- Sheet for the toothed rotor of a three-phase stepper motor with a 1.2 degree step, hence 50 teeth.
- Four packs, each 12.5 mm high, sit on one shaft. Each has 24 of these sheets and one end sheet, a part of its own, with holes where this one has dimples, so that no dimple stands out of the pack. An axial magnet makes one pack of each pair north and the other south.
- South packs must stand half a tooth pitch, 3.6 degrees, off the north ones. One sheet shape should serve both.
- Stator: bore 49 mm, air gap 0.1 mm.
- Shaft: seat 18.95 mm, bonded, with one keyway 3 mm wide whose floor lies 8.2 mm from the axis. Once bonded, the packs are ground outside on the shaft, true to its bearing journals.
- Magnets: rings 44 mm outside, 19.1 mm inside, flat against the packs.
- Torque up to 4.52 N m over all packs; speed up to 3,000 rpm.
- 1.9 million sheets a year.

One die has to give both north and south packs, and the key tab does it. The tab stands a quarter of a tooth pitch, 1.8 degrees, from the nearest groove's middle. Turned over, the pack has its grooves 1.8 degrees to the other side, and the two differ by the 3.6 degrees needed.

The sheet is 0.5 mm M400-50A, stamped. It is stamped 49.0 mm across, and the bonded packs are ground to 48.8 mm, which leaves the 0.1 mm gap in the bore. A sheet can sit 0.025 mm off centre on the seat, a quarter of the gap, and one stamped at 48.8 mm would have no stock from which to grind that away; 49.0 mm gives 0.1 mm a side. Once ground, the grooves are 2 mm wide at the mouth and 1.4 mm deep, with round roots. Their flanks lean by 15 degrees, so each tooth is narrow at the tip and wider at the root, where the flux gathers.

The 19 mm bore leaves room for adhesive on the seat. The tab is 2.95 mm wide in a 3 mm keyway and stays clear of its floor. Four dimples on a 17 mm radius lock the sheets together.

CAD program (CadQuery, mm):

```python
"""Rotor lamination."""

import math
import cadquery as cq

SHEET = 0.5
BORE_D = 49
AIR_GAP = 0.1
GRIND_STOCK = 0.1  # a side, ground off once the packs are bonded to the shaft
GROOVE_W = 2  # between the tips of two teeth
GROOVE_FLANK = 15  # a tooth widens toward its root, where it carries the most flux
GROOVE_R = 0.8
ROTOR_TEETH = 50
ROTOR_BORE = 19
KEY_W = 3
KEY_DEPTH = 1.3
DIMPLE_D = 2  # interlocks one sheet with the next
DIMPLE_H = 0.25
ROTOR_DIMPLE_R = 17
ROTOR_DIMPLES = 4
ROTOR_D = BORE_D - 2 * AIR_GAP
TOOTH_PITCH = 360 / ROTOR_TEETH
FIRST_GROOVE = 90 + TOOTH_PITCH * 0.25  # a pack turned over stands half a tooth off


def lean(depth, angle):
    return depth * math.tan(math.radians(angle))


def tooth_groove():
    """The groove between two teeth: its mouth lies at the origin, its round root toward -X."""
    apex = GROOVE_W / 2 / math.tan(math.radians(GROOVE_FLANK))
    beyond = GROOVE_W / 2 + lean(1, GROOVE_FLANK)
    return (
        cq.Sketch()
        .polygon([(-apex, 0), (1, -beyond), (1, beyond), (-apex, 0)])
        .vertices("<X")
        .fillet(GROOVE_R)
    )


def rotor_dimples(z):
    return (
        cq.Workplane("XY", origin=(0, 0, z))
        .polarArray(ROTOR_DIMPLE_R, 180 / ROTOR_DIMPLES, 360, ROTOR_DIMPLES)
        .circle(DIMPLE_D / 2)
        .extrude(DIMPLE_H)
    )


# Key tab
key = (
    cq.Workplane("XY", origin=(0, ROTOR_BORE / 2, 0))
    .rect(KEY_W - 0.05, 2 * KEY_DEPTH - 0.3)
    .extrude(SHEET)
    .edges("|Z")
    .fillet(0.3)
)

sheet = (
    cq.Workplane("XY")
    .circle(ROTOR_D / 2 + GRIND_STOCK)
    .circle(ROTOR_BORE / 2)
    .extrude(SHEET)
    .polarArray(ROTOR_D / 2, FIRST_GROOVE, 360, ROTOR_TEETH)
    .placeSketch(tooth_groove())
    .extrude(SHEET, combine="cut")
    .union(key)
    .cut(rotor_dimples(0))
    .union(rotor_dimples(SHEET))
)

result = sheet
```
